On the side of a hospital robot, the arm's cable leaves the frame through a bare 15 mm hole. A box is wanted to cover the hole and lead the cable out neatly. Positions are forward and up from the hole's centre, on the flat metal face round it.

- M4 threads, 8 mm deep, at (-30, 41), (4, 41) and (-30, 15).
- A screw head 10 mm across and 6 mm high at (-28, 0) may be covered. Another at (21, 0) must stay free.
- The face ends at -38 to the rear, at -12 below and at 49 above. The folded arm passes 80 mm out from it.
- The cable is 5 mm thick and leaves outwards through a push-in grommet, made for a 20 mm hole in a 1.5 mm panel with a 25 mm flange.
- An accessory will stand on top, on one M4 screw amid four 3 mm pegs on a 22 mm square.
- Wiped with disinfectant. Five a year.

A hollow box with local thick places suits powder printing in PA12, and at five a year a mould is out of the question. It measures 46 × 60 mm on the face and stands 38 mm out, less than half the room to the arm. It covers the rear screw head and ends 6 mm short of the other.

Walls are 2.5 mm, but the roof is 14 mm thick. That gives depth for a threaded insert and four 5 mm deep peg holes, and the two upper fixing screws run through solid material. The peg holes are 3.3 mm wide, since a printed hole of 3 mm would leave the 3 mm pegs no play and the accessory would not seat. The third screw has a 9 mm column, so that tightening it does not bend the front wall.

The grommet needs a 1.5 mm panel, so the front wall is recessed by 1 mm round its 20 mm hole. The recess is 27 mm across and takes the flange. The outer edges are chamfered by 2 mm for the cloth.

The model, in OpenSCAD:

```openscad
// Junction box. It covers the arm cable's way out of the frame, and its top is a pad for an accessory.
//
// The origin is on the metal face, at the middle of the box's back: 13 mm behind the cable hole's centre and 19 mm above it.
// x points forward, y up and z out from the face. BOX_X, BOX_Z, BOX_SCREWS and BOX_HOLE are the robot's measures, in which the cable hole is at (192, 125).

$fn = 96;

CLEAR_4 = 4.5;
SHEET = 1.5;
GROMMET = [20, 15, 25];
BOX_X = 179;
BOX_L = 46;
BOX_W = 38;
BOX_Z = 144;
BOX_H = 60;
BOX_WALL = 2.5;
BOX_SCREWS = [[162, 166], [196, 166], [162, 140]];
BOX_HOLE = [185, 131];
BOX_ROOF = 14;
BOX_PAD_SPAN = [22, 22];
PRINT_PLAY = 0.3;  // a peg in a printed hole
BOX_CHAMFER = 2;
eps = 0.01;

// A box that stands on z = 0, centred in x and y.
module block(x, y, z) {
    translate([-x / 2, -y / 2, 0]) cube([x, y, z]);
}

// A flat-bottomed hole down from the origin.
module drilled(d, depth) {
    translate([0, 0, -depth]) cylinder(d = d, h = depth + eps);
}

module box_heads() {
    for (p = BOX_SCREWS)
        translate([p[0] - BOX_X, p[1] - BOX_Z, 0]) children();
}

// The block, with its upright and front edges chamfered.
module body() {
    c = BOX_CHAMFER;
    hull() {
        block(BOX_L - 2 * c, BOX_H, BOX_W - c);
        block(BOX_L, BOX_H - 2 * c, BOX_W - c);
        block(BOX_L - 2 * c, BOX_H - 2 * c, BOX_W);
    }
}

module box() {
    difference() {
        union() {
            difference() {
                body();
                translate([0, (BOX_WALL - BOX_ROOF) / 2, -eps])
                    block(BOX_L - 2 * BOX_WALL, BOX_H - BOX_ROOF - BOX_WALL, BOX_W - BOX_WALL + eps);
            }
            box_heads() cylinder(r = 4.5, h = BOX_W - BOX_WALL + eps);
        }

        box_heads() translate([0, 0, BOX_W]) drilled(CLEAR_4, BOX_W + eps);

        translate([BOX_HOLE[0] - BOX_X, BOX_HOLE[1] - BOX_Z, BOX_W]) {
            drilled(GROMMET[0], 2 * BOX_WALL);
            drilled(GROMMET[2] + 2, BOX_WALL - SHEET);
        }

        translate([0, BOX_H / 2, BOX_W / 2]) rotate([-90, 0, 0]) {
            drilled(5, 9);
            for (x = [-1, 1], y = [-1, 1])
                translate([x * BOX_PAD_SPAN[0] / 2, y * BOX_PAD_SPAN[1] / 2, 0])
                    drilled(3 + PRINT_PLAY, 5);
        }
    }
}

box();
```
